- Where it works: in the two 5 mm steel cores of a stepper's rotor, one on each face of a ring magnet (20.8 mm outside, 13.4 mm inside).
- Stator round it: bore 22.14 mm, teeth 0.45 mm wide at a pitch of 7.2°. The air gap is 0.07 mm.
- Shaft through it: seat 13 mm, with a flat 6 mm from the axis. The sheets must grip it and take their angle from the flat.
- The teeth of the second core must stand half a pitch from those of the first. One set of tooling should serve both cores.
- The sheets of a core must hold together before they are pressed on.
- Torque: 0.14 N m, shared by both cores. Flux in the teeth pulses at 500 Hz at 600 rpm.
- The outside is finished true to the shaft's journals after pressing.
- 360,000 a year, 18 to a motor: nine to a core. The tenth, on the core's outer end, is a part of its own, pierced right through to take the last pegs.

The sheet needs 50 teeth to match the stator's 7.2° pitch, and one shape that serves both cores. It is stamped from 0.5 mm electrical steel; thin sheets keep eddy currents down at 500 Hz.

The teeth stand a quarter of a pitch, 1.8°, off the flat in the bore. The second core is put on turned over, so its teeth stand 1.8° off the other way. The two cores then differ by 3.6°, half a pitch, and a second die is saved.

Once ground, each tooth is 0.45 mm wide at the tip and 0.5 mm deep. The grooves are 0.5 mm wide at the root, so the tooth broadens there to about 0.8 mm and carries its flux easily. The outside is 22 mm when finished, which leaves the 0.07 mm gap. The sheet is stamped at 22.2 mm, which leaves 0.1 mm a side to grind after pressing. Stamped at 22 mm it would have nothing to spare, and each 0.01 mm trued off a side would widen the gap by a seventh. The grooves' flanks run straight on through this stock, so the tips are 0.38 mm wide as stamped and grinding brings them to 0.45 mm. The core's end sheet is ground together with these nine, so its designer is asked to stamp it at 22.2 mm too.

The bore is 12.96 mm, 0.04 mm under the shaft's seat, with its flat at 5.98 mm. Four half-sheared pegs, 1.5 mm across on a radius of 8.4 mm, lock each sheet to the next, midway between bore and teeth.

CAD program (build123d, mm):

```python
"""Rotor lamination."""

import math
from build123d import *

SHEET = 0.5
ROTOR_TEETH = 50
TOOTH_STEP = 360 / ROTOR_TEETH
TOOTH_W = 0.45  # at the tip
TOOTH_H = 0.5
GROOVE_ROOT = 0.5  # width between two teeth at their roots
ROTOR_D = 22  # once ground on the shaft; the teeth have their sizes there
GRIND = 0.1  # left on each side for that grinding
PEG_D = 1.5  # interlock, half sheared
PEG_H = 0.25
PEG_GRIP = 0.02  # peg over pit
ROTOR_PEGS, ROTOR_PEG_R = 4, 8.4
CORE_GRIP = 0.04  # seat over the cores' bore; half of it at the flat
SEAT_D = 13  # the cores' seat, knurled
FLAT_AT = 6  # from the axis to the flat that clocks the cores
CORE_FLAT = FLAT_AT - CORE_GRIP / 2


def polar(radius, angle):
    return radius * math.cos(math.radians(angle)), radius * math.sin(math.radians(angle))


def groove_corners(radius, depth):
    """The groove between two teeth, on the x axis: from tooth tip to tooth tip. Depth is outward."""
    half = TOOTH_STEP / 2 - math.degrees(TOOTH_W / 2 / radius)
    return [polar(radius, -half), (radius + depth, -GROOVE_ROOT / 2), (radius + depth, GROOVE_ROOT / 2), polar(radius, half)]


ROTOR_PEG_PLACES = [polar(ROTOR_PEG_R, 45 + 360 / ROTOR_PEGS * k) for k in range(ROTOR_PEGS)]
ROTOR_GROOVE_AT = TOOTH_STEP / 4


def rotor_outline():
    with BuildSketch() as sketch:
        Circle((SEAT_D - CORE_GRIP) / 2)
        split(bisect_by=Plane.YZ.offset(CORE_FLAT), keep=Keep.BOTTOM)
    bore = sketch.sketch
    low, low_root, high_root, high = groove_corners(ROTOR_D / 2, -TOOTH_H)
    # each flank runs straight on to twice its length, out through the grinding stock
    low, high = [tuple(2 * t - r for t, r in zip(tip, root)) for tip, root in ((low, low_root), (high, high_root))]
    with BuildSketch() as sketch:
        Circle(ROTOR_D / 2 + GRIND)
        with PolarLocations(0, ROTOR_TEETH, ROTOR_GROOVE_AT):
            Polygon(high, high_root, low_root, low, align=None, mode=Mode.SUBTRACT)
        add(bore, mode=Mode.SUBTRACT)
    return sketch.sketch


outline = rotor_outline()
pegs = ROTOR_PEG_PLACES
pierced = False

with BuildPart() as sheet:
    extrude(outline, amount=SHEET)
    with BuildSketch():
        with Locations(*pegs):
            Circle((PEG_D - PEG_GRIP) / 2)
    extrude(amount=SHEET if pierced else PEG_H, mode=Mode.SUBTRACT)
    if not pierced:
        with BuildSketch(Plane.XY.offset(SHEET)):
            with Locations(*pegs):
                Circle(PEG_D / 2)
        extrude(amount=PEG_H)

result = sheet.part
```
